- Ends the outward travel of a pneumatic slide: it rides on the slide and lands on a fixed shock absorber.
- Two per unit, 800 a year.
- Datum: axis of the fixing screw, on the slide's front face.
- Slide: an M4 thread in the middle of a horizontal keyway, 7 mm wide and 1.5 mm deep. Two 6 mm counterbores with sunk screw heads lie partly behind the block, 7.5 mm above and below the M4 screw's axis and 1 mm to its outer side.
- Absorber: a 6 mm cap that points up, its axis 9 mm in front of the face and in line with the screw. Contact must come 5.5 mm below the screw's axis.
- Blow: 3.8 J over 5 mm, so at least 0.76 kN upward on the block.
- Room: 6 mm to either side of the screw's axis; 16 mm forward, and 18 mm for the screw's head.

The blow comes 9 mm in front of the slide, so it both shears the block upward and tips it. Each effect gets its own answer.

A key on the back, 6.9 mm wide and 1.4 mm deep, takes the shear. Over the block's 8 mm width it presses on the keyway's side with 760 / (8 × 1.4) = 68 MPa, which suits 6061-T6.

The tipping presses the upper edge against the slide and pulls on the screw. The block therefore reaches 9 mm above the screw but only 5.5 mm below it. The upper counterbore leaves the block 21 mm² to bear on above the keyway, and the middle of that face is 5.5 mm above the screw. The key pushes back 0.7 mm behind the face, so the lever is 9.7 mm: 760 × 9.7 / 5.5 = 1.34 kN in an M4, which is moderate, as even class 8.8 has a proof load of 5.1 kN. On the 21 mm² the tipping adds 1340 / 21 = 64 MPa on average, far below the 276 MPa at which 6061-T6 yields.

It stands 13.5 mm forward, 1.5 mm past the absorber's cap. With its plain sides and one through hole, it is milled from flat bar in two set-ups and anodised. The same piece serves left and right.

CAD program (build123d, mm):

```python
"""Stop block. The origin lies on its screw's axis, in the face that bears on the slide."""

from build123d import *

FRONT = (0, -1, 0)
ABOVE, BELOW = (Align.CENTER, Align.CENTER, Align.MIN), (Align.CENTER, Align.CENTER, Align.MAX)
CLEARANCE = {2.5: 2.9, 3: 3.4, 4: 4.5, 5: 5.5, 6: 6.6}
STOP_W, STOP_D, STOP_ABOVE, STOP_BELOW = 8, 13.5, 9, 5.5
KEYWAY_W, KEYWAY_DEPTH, KEY_PLAY = 7, 1.5, 0.1


def at(point, axis, x_dir=None):
    """A place whose z points along axis."""
    return Plane(point, x_dir=x_dir, z_dir=axis).location


def facing(axis, points):
    """Places for holes in a face that looks along axis."""
    return Locations(*[at(p, axis) for p in points])


def bore(d, depth):
    Cylinder(d / 2, depth, align=BELOW, mode=Mode.SUBTRACT)


with BuildPart() as block:
    with Locations((0, -STOP_D / 2, -STOP_BELOW)):
        Box(STOP_W, STOP_D, STOP_BELOW + STOP_ABOVE, align=ABOVE)
    Box(STOP_W, 2 * (KEYWAY_DEPTH - KEY_PLAY), KEYWAY_W - KEY_PLAY)  # the key takes the blow
    with facing(FRONT, [(0, -STOP_D, 0)]):
        bore(CLEARANCE[4], STOP_D + KEYWAY_DEPTH)

result = block.part
```
